- Carries the encoder magnet on the rear end of a servo motor's shaft.
- Shaft: steel, as thin as 6 mm at this end, with a central hole 4.1 mm across and 3.5 deep. The shaft's end face is the datum.
- Magnet: a disc 6 mm across and 2.5 thick, magnetised across its diameter.
- Sensor chip: its face lies 7.2 mm beyond the datum, on the axis. It wants the magnet about 1.2 mm away.
- Steel close behind the magnet would short its field.
- Up to 5,350 rpm, dry, inside a closed cap.
- Six motors to a robot and 1,500 robots a year: 9,000 pieces.

The piece has to be a non-magnetic spacer. In 6061 it keeps the field free and turns quickly from rod, which matters at 9,000 a year. There is no second operation and no coating.

The head is 6 mm long, so the magnet's face stands 1.2 mm from the chip. A pocket 6.1 mm wide and 2.5 mm deep takes the magnet flush and leaves 3.5 mm of aluminium between it and the steel.

The head is 8 mm across, for a wall of about 1 mm round the magnet. It may overhang the thinnest shaft, since its shoulder still rests on the end face and sets the height.

A 4 mm stem, 3 mm long, centres it in the shaft's hole and leaves 0.5 mm below for adhesive. Both joints are glued with 0.1 mm of play on the diameter.

CAD program (OpenSCAD, mm):

```openscad
// Magnet holder.

$fn = 96;

eps = 0.01;

magnet = [6, 2.5];  // magnetised across its diameter

// keeps the steel shaft from shorting the magnet's field
start = -3;
stem_d = 4;
head_d = 8;
end = 6;
edge = 0.2;

pocket_d = magnet[0] + 0.1;
over = 0.5;

// A cylinder from z0 to z1 with chamfered edges.
module turned(d, z0, z1, first = 0, last = 0) {
    rotate_extrude()
        polygon([
            [0, z0],
            [d / 2 - first, z0],
            [d / 2, z0 + first],
            [d / 2, z1 - last],
            [d / 2 - last, z1],
            [0, z1]
        ]);
}

module magnet_pocket() {
    translate([0, 0, end - magnet[1]])
        cylinder(d = pocket_d, h = magnet[1] + over);
}

difference() {
    union() {
        turned(stem_d, start, eps, first = edge);
        turned(head_d, 0, end, first = edge, last = edge);
    }
    magnet_pocket();
}
```
